The tilting head of a tile cutter joins its lever, scoring stem and breaker. It turns on 17.9 mm plastic trunnions between flat faces 26 mm apart. Behind the pivot's axis, a 10 mm lever with an M10 end points straight back, and its tip must clamp the stem 21.5 mm from the axis. The stem, a 10 mm bar with a flat and three V-grooves along it, stands square to the lever at 18 mm and must lock at any height. The breaker's 7 mm thick link hangs on a 5 x 18 mm coiled pin, 59 mm back and 18.5 mm down. With the lever raised 27 degrees, the head must stop against a fixed support when its pivot is 30 mm short of it. The hand presses with up to 250 N at 335 mm, which puts 1,300 N on the breaker's pin. We make 30,000 a year.

A hollow shape with bores in three directions suits a die-casting in A380, machined only where play matters. The side faces, 46 mm across at the pivot, are milled to 25.8 mm, which leaves 0.1 mm a side and keeps the wheel in line. The pivot bore is 18 mm.

The lever enters a smooth 10.2 mm guide bore, 24 mm deep, which takes much of its bending. An M10 thread 18 mm long follows, and then a clear hole to the stem. The stem's socket is broached with a flat and three keys to match the bar, so the stem slides but cannot turn.

The tail has an 8 mm slot for the breaker's link, and its pin is tight in the cheeks on either side. A forked nose reaches 37 mm forward to stop the head. The inside is cored from the front and from below to keep the walls even.

The part in FreeCAD (millimetres):

```python
"""Tool holder."""

import FreeCAD as App
import Part
from FreeCAD import Vector
from math import acos, atan2, cos, hypot, radians, sin, tan

PLAY = 0.2  # running clearance of moulded pieces
DRAFT = 3
ROOT_R = 1
HUB_R = 25.5
SLIDE_IN = 13
TRUNNION_D = 18
HOLDER_L = 65
HOLDER_TOP = 8.5
HOLDER_BOTTOM = -23.5
HOLDER_TAIL = 8.5
HOLDER_SIDE, THRUST_R, THRUST_Y = 12.5, 23, SLIDE_IN - PLAY / 2  # milled faces run between the flat faces beside the trunnions
NOSE, NOSE_R = (31, -8), 6  # the forked nose meets the fixed support with the lever raised 27 degrees
HOLDER_FRONT = NOSE[0] + NOSE_R + 1
HINGE = (-59, -18.5)
HINGE_D = 5
LINK_SLOT_Z, LINK_SLOT_L = -8.5, 20
CHAMBER_W, CHAMBER_H, CHAMBER_X, ROOF_X = 18, 44, -10.5, 9
ATTIC_X, ATTIC_FRONT, ATTIC_REAR = -44, (7.4, 7.5, 20), (6, 8.5, 11)  # half width, floor, roof
BELLY, BELLY_Z = [(-24.5, 8), (-50, 6.6)], -8
MOUTH_D = 11.5
GUIDE_D, GUIDE_DEPTH, TAP_DEPTH, TAP_DRILL = 10.2, 24, 42, 8.5  # the lever's bore
LEVER_D = 10
LINK_T = 7
STEM_X = -18
STEM_D = 10
STEM_FLAT = 3.5
STEM_PLAY = 0.1
GROOVE_DEPTH = 1.8
GROOVE_ANGLE = 60
KEY_R = 4.2

X_AXIS, Y_AXIS, Z_AXIS = Vector(1, 0, 0), Vector(0, 1, 0), Vector(0, 0, 1)


def flare(height, angle):
    return height * tan(radians(angle))


def both_sides(points):
    return [*points, *[(x, -y) for x, y in reversed(points)]]


def tangent_point(centre, radius, point, side):
    """Where a line from point touches a circle."""
    dx, dy = point[0] - centre[0], point[1] - centre[1]
    angle = atan2(dy, dx) + side * acos(radius / hypot(dx, dy))
    return centre[0] + radius * cos(angle), centre[1] + radius * sin(angle)


def arc(centre, radius, start, end):
    """The shorter arc between two points of a circle."""
    outward = ((start + end) * 0.5 - centre).normalize()
    return Part.Arc(start, centre + outward * radius, end).toShape()


def plate(points, height):
    """Prism over a plan, half above and half below z = 0."""
    corners = [Vector(x, y, -height / 2) for x, y in points]
    return Part.Face(Part.makePolygon([*corners, corners[0]])).extrude(Vector(0, 0, height))


def drafted(points, radius, height, angle, root_r=0):
    """Prism with rounded corners that narrows upward from z = 0; points run counterclockwise."""
    corners = [Vector(x, y, 0) for x, y in points]
    sections = []
    for z in (0, height):
        r = radius - flare(z, angle)
        arcs = []
        for before, corner, after in zip(corners[-1:] + corners[:-1], corners, corners[1:] + corners[:1]):
            n1 = (corner - before).cross(Z_AXIS).normalize()
            n2 = (after - corner).cross(Z_AXIS).normalize()
            centre = corner - (n1 + n2) * (radius / (1 + n1.dot(n2))) + Vector(0, 0, z)
            arcs.append(arc(centre, r, centre + n1 * r, centre + n2 * r))
        edges = []
        for this, following in zip(arcs, arcs[1:] + arcs[:1]):
            edges += [this, Part.makeLine(this.Vertexes[-1].Point, following.Vertexes[0].Point)]
        sections.append(Part.Wire(edges))
    solid = Part.makeLoft(sections, True, True)
    if root_r:
        solid = solid.makeFillet(root_r, [e for e in solid.Edges if e.CenterOfMass.z > height - 0.01])
    return solid


def holder_hollow():
    """The room between the holder's cheeks and under its roof, open to the front."""
    plan = plate(both_sides([(0, ATTIC_FRONT[0]), (ATTIC_X, ATTIC_REAR[0])]), 2 * HUB_R)
    profile = [
        Vector(x, -SLIDE_IN, z)
        for x, z in [(0, ATTIC_FRONT[1]), (0, ATTIC_FRONT[2]), (ATTIC_X, ATTIC_REAR[2]), (ATTIC_X, ATTIC_REAR[1])]
    ]
    attic = Part.Face(Part.makePolygon([*profile, profile[0]])).extrude(Vector(0, 2 * SLIDE_IN, 0)).common(plan)
    attic = attic.makeFillet(ROOT_R, attic.Edges)

    chamber = drafted(
        both_sides([(CHAMBER_H / 2, CHAMBER_W / 2), (-CHAMBER_H / 2, CHAMBER_W / 2)]),
        3,
        HOLDER_FRONT - CHAMBER_X,
        1.5,
        ROOT_R,
    )
    mouth = drafted(
        both_sides([(3 * HUB_R / 2, CHAMBER_W / 2), (-3 * HUB_R / 2, CHAMBER_W / 2)]),
        3,
        HOLDER_FRONT - ROOF_X,
        1.5,
    )
    for room in (chamber, mouth):
        room.Placement = App.Placement(Vector(HOLDER_FRONT, 0, 0), App.Rotation(Y_AXIS, -90))
    return chamber.fuse(mouth).fuse(attic).removeSplitter()


def holder_belly():
    """The room under the lever's bore, open below."""
    belly = drafted(both_sides(BELLY), 2, HUB_R + BELLY_Z, DRAFT, 0.8)
    return belly.translated(Vector(0, 0, -HUB_R))


def holder_casting():
    top, bottom = (-HOLDER_L, HOLDER_TOP), (-HOLDER_L, HOLDER_BOTTOM)
    apex = [v * HUB_R / (HUB_R - NOSE_R) for v in NOSE]
    pads = Part.makeCylinder(THRUST_R, 2 * THRUST_Y, Vector(0, -THRUST_Y, 0), Y_AXIS).common(
        Part.makeBox(2 * HUB_R, 2 * HUB_R, 2 * HUB_R, Vector(CHAMBER_X - 1, -HUB_R, -HUB_R))
    )

    brow, chin = tangent_point((0, 0), HUB_R, top, -1), tangent_point((0, 0), HUB_R, bottom, 1)
    bridge, jaw = [tangent_point((0, 0), HUB_R, apex, way) for way in (1, -1)]
    upper, lower = [tangent_point(NOSE, NOSE_R, apex, way) for way in (1, -1)]
    plan = plate(
        both_sides(
            [(HOLDER_FRONT, HOLDER_SIDE - flare(HOLDER_FRONT, 1)), (0, HOLDER_SIDE), (-HOLDER_L - 1, HOLDER_TAIL)]
        ),
        4 * HUB_R,
    )
    hub, nose, brow, top, bottom, chin, jaw, lower, upper, bridge = [
        Vector(x, -SLIDE_IN, z) for x, z in ((0, 0), NOSE, brow, top, bottom, chin, jaw, lower, upper, bridge)
    ]
    outline = Part.Wire(
        [
            Part.makeLine(brow, top),
            Part.makeLine(top, bottom),
            Part.makeLine(bottom, chin),
            arc(hub, HUB_R, chin, jaw),
            Part.makeLine(jaw, lower),
            arc(nose, NOSE_R, lower, upper),
            Part.makeLine(upper, bridge),
            arc(hub, HUB_R, bridge, brow),
        ]
    )
    body = Part.Face(outline).extrude(Vector(0, 2 * SLIDE_IN, 0))
    tail_edges = [
        e for e in body.Edges if abs(e.CenterOfMass.y) < 0.01 and e.CenterOfMass.x < -HOLDER_L + 0.01
    ]
    body = body.makeFillet(3, tail_edges).common(plan)
    body = body.makeFillet(
        2, [e for e in body.Edges if abs(e.CenterOfMass.y) > 5 and min(v.X for v in e.Vertexes) < -1]
    )

    # Slot for the breaker's link
    slot_h, slot_w = 2 * (HUB_R + LINK_SLOT_Z), LINK_T + 1
    slot = drafted(both_sides([(slot_h / 2, slot_w / 2), (-slot_h / 2, slot_w / 2)]), 2, LINK_SLOT_L, 1.5)
    slot.Placement = App.Placement(Vector(-HOLDER_L, 0, -HUB_R), App.Rotation(Y_AXIS, 90))
    return body.fuse(pads).cut(holder_hollow()).cut(slot).cut(holder_belly())


def stem_socket():
    """Round, with a flat toward the lever and keys that enter the stem's three V-grooves."""
    r = STEM_D / 2
    length = HUB_R + 1
    groove = plate(
        [(0, 0), (r, -flare(r, GROOVE_ANGLE / 2)), (r, flare(r, GROOVE_ANGLE / 2))], 2 * length
    ).translated(Vector(r - GROOVE_DEPTH + STEM_PLAY, 0, 0))
    socket = Part.makeCylinder(r + STEM_PLAY / 2, 2 * length, Vector(0, 0, -length))
    for angle in (-90, 0, 90):
        socket = socket.cut(groove.rotated(Vector(0, 0, 0), Z_AXIS, angle))
    flat = Part.makeBox(
        STEM_D, STEM_D, 3 * length, Vector(-STEM_FLAT - STEM_PLAY / 2 - STEM_D, -STEM_D / 2, -1.5 * length)
    )
    return socket.fuse(Part.makeCylinder(KEY_R, 2 * length, Vector(0, 0, -length))).cut(flat).removeSplitter()


holder = holder_casting()
holder = holder.cut(Part.makeCylinder(TRUNNION_D / 2, 2 * SLIDE_IN, Vector(0, -SLIDE_IN, 0), Y_AXIS))
holder = holder.cut(Part.makeCylinder(HINGE_D / 2, 2 * SLIDE_IN, Vector(HINGE[0], -SLIDE_IN, HINGE[1]), Y_AXIS))
holder = holder.cut(stem_socket().translated(Vector(STEM_X, 0, 0)))

# The lever's guide bore and M10 thread
for diameter, depth in ((GUIDE_D, GUIDE_DEPTH), (LEVER_D, TAP_DEPTH), (TAP_DRILL, HOLDER_L + STEM_X)):
    holder = holder.cut(Part.makeCylinder(diameter / 2, depth, Vector(-HOLDER_L, 0, 0), X_AXIS))
holder = holder.cut(Part.makeCone(MOUTH_D / 2, 0, MOUTH_D / 2, Vector(-HOLDER_L, 0, 0), X_AXIS))

result = holder.removeSplitter()
Part.show(result)
```
